The inner ring of a slewing bearing is filled with its balls through a radial hole, and this piece closes that hole for good. All radii are from the bearing's axis. The hole is 11 mm across and runs from the ring's bore at 50 mm to its outer face at 77.65 mm, straight through the middle of the raceway. The balls are 10 mm and roll on a 78 mm radius. A 4 mm pin, parallel to the bearing's axis, crosses the hole at 60 mm radius. Nothing may stand into the bore, and the balls must pass without a knock. The hole is wider than the raceway, which is about 10.1 mm across at the ring's outer face, so a ball over the hole has no track under it and its neighbours carry the load. It lives in grease, and we need 1,200 a year.

A ball over this piece carries no load. It can sink 0.25 mm at most and touches the groove with little more than its own weight, so the piece needs no hardening. The hole's rim then lifts the ball back onto the raceway; that edge must be stoned round before the balls go in, so that they roll up it gently. I turn it from 42CrMo4 bar to 10.98 mm, a sliding fit in the hole, with a 0.5 mm chamfer at the foot, which enters last, as the plug goes in from the bore.

Its share of the raceway is a straight 10 mm groove, milled across the end. The real raceway is curved: over half the plug's width it falls back by 5.5² / (2 × 73) = 0.21 mm. I therefore set the groove 0.25 mm deeper than the balls run, and its ends stay just clear of them.

The plug is 26.25 mm long, which puts its tip at 76.25 mm radius, under the ring's outer face. The 4 mm cross hole lies 10 mm from the foot. The pin there stops the plug from moving out and from turning, which would set the groove across the balls' path.

The model, in OpenSCAD:

```openscad
// Filling plug. Z runs outward along the hole from the foot (z = 0), which lies at 50 mm radius; the balls roll along X.

$fn = 96;

LEAD = 0.5;  // chamfer at the foot
SLIP = 0.02;
RACE_D = 156;
BALL_D = 10;
INNER_BORE = 100;
PLUG_D = 11;
PLUG_PIN = 4;
PLUG_PIN_R = 60;
PLUG_GROOVE = 3.5;
PLUG_SETBACK = 0.25;

PLUG_L = (RACE_D - BALL_D - INNER_BORE) / 2 - PLUG_SETBACK + PLUG_GROOVE;

module blank() {
    r = (PLUG_D - SLIP) / 2;
    rotate_extrude()
        polygon([[0, 0], [r - LEAD, 0], [r, LEAD], [r, PLUG_L], [0, PLUG_L]]);
}

difference() {
    blank();

    // ball groove
    translate([0, 0, PLUG_L - PLUG_GROOVE + BALL_D / 2])
        rotate([0, 90, 0])
            cylinder(d = BALL_D, h = 2 * PLUG_D, center = true);

    // pin hole
    translate([0, 0, PLUG_PIN_R - INNER_BORE / 2])
        rotate([90, 0, 0])
            cylinder(d = PLUG_PIN, h = 2 * PLUG_D, center = true);
}
```
